Two leaf chains lift the carriage of a 1.5 t forklift, and each ends in an M16 anchor bolt. I need the bracket that holds one anchor to the carriage.

The carriage's cross plate is flat, 30 thick and upright. From its rear face, the chain's line is 20 away, and a lift cylinder's barrel begins at 40; the two move past each other over the whole stroke. The anchor has a 24 mm square body above and a 68 long stud below. Its nuts are 24 across flats and must turn with a spanner, to set the chain's length.

Normal pull is 10.3 kN upward. If the pump stalls at full pressure it reaches 19.5 kN. It is pulled and released at every lift, so think of fatigue. Quantity: 200 a year.

The barrel leaves only 40 of depth, so this is a short, thick ledge and not a ribbed bracket. It stands out 38, which clears the barrel by 2, and the 17.5 hole sits 20 from the root, right in the chain's line.

At the stalled pull, bending at the root is 19,500 × 20 / (56 × 20² / 6) = 104 N/mm². In normal lifts it is 55, a modest range for a welded joint that is loaded each time. That is why the plate is 20 thick and 56 wide. At 12 thick, the stall would give 290.

S355 matches the carriage plate it is welded to. The piece is laser-cut and the hole drilled. The two outer corners are rounded at R8. A nut's corners stay 6 clear of the carriage plate, but an open spanner doesn't fit: it is about 50 across its jaws, and the plate and the barrel stand 40 apart. The lower nut takes a ring spanner, about 36 across, put on over the stud's end from below. The upper nut takes none and can only be run along the stud by hand, so as drawn the need is missed. That nut must be left out, and a thin M16 locknut, 8 high and also 24 across flats, put under the lower nut instead, where ring spanners reach both. Shelf, nut and locknut take 20 + 15 + 8 = 43 of the stud's 68, which leaves 25 to set the chain. The shelf itself stays as it is.

The model, in CadQuery:

```python
"""Anchor shelf.

x runs rearward, and the carriage plate's rear face lies at x = 15; z runs up from the shelf's underside.
"""

import cadquery as cq

CLEAR = {3: 3.4, 4: 4.5, 5: 5.5, 6: 6.6, 8: 9, 10: 11, 12: 13.5, 16: 17.5, 20: 22, 22: 22.3}  # ISO 273 medium, except 22, which is a panel hole
RAM_X = 90
CHAIN_R = 55
CARRIAGE_X = -15
PLATE_T = 20
SPAN_T = 30  # thickness of the carriage's cross plate


def make_anchor_shelf():
    front, rear = CARRIAGE_X + SPAN_T, RAM_X - 37
    return (
        cq.Workplane("XY")
        .moveTo((front + rear) / 2, 0)
        .rect(rear - front, 56)
        .extrude(PLATE_T)
        .edges("|Z and >X")
        .fillet(8)
        .cut(cq.Workplane("XY").center(RAM_X - CHAIN_R, 0).circle(CLEAR[16] / 2).extrude(PLATE_T))
    )


result = make_anchor_shelf()
```
